- A laser scriber's suction table rides on a slider; this part is the link between them. Heights count from the slider's seats, positions from their common middle.
- Slider, below: two seats with inner edges 64 mm apart, M4 threads 66 mm along the travel by 73 mm across. A fixed cover runs between them, its top 3 mm below the seats.
- Table, above: it rests at 27 mm, on the floor of a recess 84.1 mm wide across the travel, 130 mm long with 9 mm corners, and 1 mm deep. Its M5 screws come from above, 90 mm along by 50 mm across.
- Sensor flag: hangs against one side, 42 mm from the middle, by two M3 screws 10 mm apart at 6 mm.
- Load: a table of about 4 kg, and a 100 N hand push sideways at 61 mm. Speed 400 mm/s.
- The table must stay square to the rail after refitting.
- Yearly need: 120.

The table has to sit 27 mm above the slider and come back square each time it is removed. A solid plate of 6061, 110 x 84 x 27 mm, does both. It is milled and anodised.

- Underneath, a tongue 63.9 mm wide fits between the slider's seats with 0.1 mm of play. It is 1.5 mm deep, so it still passes 1.5 mm above the fixed cover.
- On top, the plate's own 84 mm width fits the table's recess, again with 0.1 mm of play. No dowels are needed.
- The four M4 screws to the slider sit in deep counterbores that leave 6.5 mm under the heads. Short screws then do, and the table covers them.
- The table's screws enter blind M5 threads, 10 mm deep.
- A 100 N push gives 100 x 61 / 73 = 84 N of lift on one side, or 42 N for each of its two screws.
- Two M3 threads in the side carry the flag.

The part in build123d (millimetres):

```python
"""Y saddle."""

from build123d import *

UP = (0, 0, 1)
DOWN = (0, 0, -1)
RIGHT = (1, 0, 0)
BACK = (0, 1, 0)
FRONT = (0, -1, 0)
LOW, HIGH = (Align.CENTER, Align.CENTER, Align.MIN), (Align.CENTER, Align.CENTER, Align.MAX)
CUT = Mode.SUBTRACT
SIDES = (1, -1)
CLEAR = {3: 3.4, 4: 4.5, 5: 5.5, 6: 6.6, 8: 9}
COUNTERBORE = {3: 6, 4: 8, 5: 10, 6: 11, 8: 15}
PITCH = {3: 0.5, 4: 0.7, 5: 0.8, 6: 1, 8: 1.25, 10: 1.5, 16: 2}
TAP_DRILL = {3: 2.5, 4: 3.3, 5: 4.2, 6: 5, 8: 6.8}
THREAD_DEPTH, RUN_OUT = {3: 7.5, 4: 10.5, 5: 10}, 3  # of blind threads; their holes go on for three pitches
REGISTER_PLAY = 0.1
SLIDER_L = 110
RISER_IN = 32
RISER_TOP = 67
RISER_HOLES = (66, 73)
SADDLE_W, SADDLE_SEAT = 84, 6.5
TONGUE = (100, 2 * RISER_IN - REGISTER_PLAY)
TONGUE_H = 1.5
FLAG_Z = 73
FLAG_HOLES = 10
Y_SADDLE_T = 27
TABLE_HOLES = (90, 50)


def at(origin, z=UP, x=None):
    """The place whose z axis points along z."""
    return Plane(origin, x or (BACK if abs(z[0]) == 1 else RIGHT), z).location


def grid(size, z=0, x=0, y=0):
    """The four corners of a rectangular pattern."""
    return [(x + a * size[0] / 2, y + b * size[1] / 2, z) for a in SIDES for b in SIDES]


def block(x0, x1, y0, y1, z0, z1, mode=Mode.ADD):
    with Locations(((x0 + x1) / 2, (y0 + y1) / 2, (z0 + z1) / 2)):
        Box(abs(x1 - x0), abs(y1 - y0), abs(z1 - z0), mode=mode)


def bosses(points, d, length, way=UP, mode=Mode.ADD):
    with Locations(*[at(p, way) for p in points]):
        Cylinder(d / 2, length, align=LOW, mode=mode)


def holes(points, d, depth, way=UP):
    bosses(points, d, depth, way, CUT)


def blind_threads(points, d, way=UP):
    holes(points, d, THREAD_DEPTH[d], way)
    holes(points, TAP_DRILL[d], THREAD_DEPTH[d] + RUN_OUT * PITCH[d], way)


FLAG_SCREWS = [(s * FLAG_HOLES / 2, SADDLE_W / 2, FLAG_Z - RISER_TOP) for s in SIDES]


def saddle_plate(left, t):
    block(-left, SLIDER_L / 2, -SADDLE_W / 2, SADDLE_W / 2, 0, t)
    Box(*TONGUE, TONGUE_H, align=HIGH)
    holes(grid(RISER_HOLES), CLEAR[4], t)
    holes(grid(RISER_HOLES, SADDLE_SEAT), COUNTERBORE[4], t)
    blind_threads(FLAG_SCREWS, 3, FRONT)


with BuildPart() as saddle:
    saddle_plate(SLIDER_L / 2, Y_SADDLE_T)
    blind_threads(grid(TABLE_HOLES, Y_SADDLE_T), 5, DOWN)

result = saddle.part
```
